A robot dips a long sampling lance into steel ladles. This bracket holds the lance's front plate ahead of the robot's tool disc and brings cooling air across. Datum: the tool axis on the disc's face; positions are (up, across), then distance ahead.

- Disc: four M10 screws at (±54.1, ±31.25). A 10 mm dowel at (62.5, 0) stands 2 mm proud. Two more M10 screws, at (0, ±62.5), hold the disc alone; their heads, 16 mm across, stand on its face.
- Front plate: 92 mm ahead, with M8 screws at (±107.5, ±38).
- Air enters from above through an M12 bulkhead coupling, 36 mm ahead. It leaves below through two M12 × 1.5 fittings, 59 mm ahead and 25 mm either side of centre.
- A hose stay is screwed to the right side at height 107.5 with two M6 screws, 34 and 64 mm ahead.
- The M10 screws must be reachable from the front, and the air hoses need room between the faces.
- Load: 400 N m bending in the vertical plane, dynamic moves included.
- Hot, dusty surroundings. 100 a year.

The screws need access from the front and the hoses need space, so I choose an open channel: a base on the disc and two legs forward to the front plate. It is milled from a 6061-T6 block, 230 × 108 × 92 mm. That width passes between the disc's own two screw heads with 0.5 mm on each side. At 100 a year this needs no tooling beyond a drill jig.

Base and legs are all 15 mm thick. The legs stand 215 mm apart between centres, so 400 N m pulls one with 1.9 kN. The base is the weak place: from leg to screw row the lever is 53 mm. Less the two 11 mm holes, its section sees about 31 MPa, far below the alloy's yield.

M8 threads in the leg ends take the front plate. The upper leg has a 12.5 mm hole for the air coupling and two M6 threads in its side for the stay; the lower leg has the two tapped outlets. An 11 mm hole in the base clears the dowel.

CAD program (CadQuery, mm):

```python
"""Tool bracket. Its back lies on the disc's face: X is up, Y to the right and Z ahead.

The distances ahead in AIR_INLET_X, AIR_OUTLETS and STAY_SCREWS count from the disc's back, DISC_T behind that face.
"""

import math
import cadquery as cq

PITCH = {3: 0.5, 4: 0.7, 5: 0.8, 6: 1, 8: 1.25, 10: 1.5, 12: 1.75, 16: 2, 20: 2.5, 24: 3}
CLEARANCE = {3: 3.4, 4: 4.5, 6: 6.6, 8: 9, 10: 11, 12: 13.5, 16: 17.5, 24: 26}
DRILL_POINT = 140
TOOL_RING = {"pcd": 125, "count": 6, "m": 10}
DISC_T = 16
BRACKET = (230, 108, 92)
BRACKET_WALL = 15
FRONT_SCREWS = [(u, v) for u in (-107.5, 107.5) for v in (-38, 38)]
STAY_SCREWS = (50, 80)
AIR_INLET_X = 52
AIR_OUTLETS = [(75, 25), (75, -25)]


def polar(r, degrees):
    return r * math.cos(math.radians(degrees)), r * math.sin(math.radians(degrees))


def spots(ring):
    return [polar(ring["pcd"] / 2, 360 * (k + 0.5) / ring["count"]) for k in range(ring["count"])]


def turned(profile):
    """A solid of revolution about the plane's normal, from (radius, height) corners."""
    return cq.Workplane("XZ").polyline(profile).close().revolve(360, (0, 0, 0), (0, 1, 0)).val()


def tapped(m, depth):
    r = round(m - PITCH[m], 1) / 2
    drill_depth = depth + 2.5 * PITCH[m]  # Where the drill's full diameter ends.
    point = r / math.tan(math.radians(DRILL_POINT / 2))
    return turned([(0, 0), (m / 2, 0), (m / 2, -depth), (r, -depth), (r, -drill_depth), (0, -drill_depth - point)])


PIN_SPOT = [(TOOL_RING["pcd"] / 2, 0)]
BRACKET_SCREWS = [p for p in spots(TOOL_RING) if abs(p[1]) < BRACKET[1] / 2]
CHANNEL_DEPTH, LEG = BRACKET[2] - BRACKET_WALL, (BRACKET[0] - BRACKET_WALL) / 2

channel = (
    cq.Workplane("XY", origin=(0, 0, BRACKET_WALL))
    .rect(BRACKET[0] - 2 * BRACKET_WALL, BRACKET[1])
    .extrude(CHANNEL_DEPTH)
)
disc_holes = (
    cq.Workplane("XY")
    .pushPoints(BRACKET_SCREWS + PIN_SPOT)
    .circle(CLEARANCE[10] / 2)
    .extrude(BRACKET_WALL)
)
air_inlet = (
    cq.Workplane("YZ", origin=(BRACKET[0] / 2 - BRACKET_WALL, 0, 0))
    .pushPoints([(0, AIR_INLET_X - DISC_T)])
    .circle(12.5 / 2)
    .extrude(BRACKET_WALL)
)
air_outlets = (
    cq.Workplane("YZ", origin=(-BRACKET[0] / 2, 0, 0))
    .pushPoints([(y, x - DISC_T) for x, y in AIR_OUTLETS])
    .circle(12 / 2)
    .extrude(BRACKET_WALL)
)

front_tap = tapped(8, 16)
front_screws = (
    cq.Workplane("XY", origin=(0, 0, BRACKET[2]))
    .pushPoints(FRONT_SCREWS)
    .eachpoint(lambda loc: front_tap.moved(loc), True)
)
stay_tap = tapped(6, 18)
stay_screws = (
    cq.Workplane("ZX", origin=(LEG, BRACKET[1] / 2, 0))
    .pushPoints([(x - DISC_T, 0) for x in STAY_SCREWS])
    .eachpoint(lambda loc: stay_tap.moved(loc), True)
)

result = (
    cq.Workplane("XY")
    .box(*BRACKET, centered=(True, True, False))
    .cut(channel)
    .cut(front_screws)
    .cut(disc_holes)
    .cut(air_inlet)
    .cut(air_outlets)
    .cut(stay_screws)
)
```
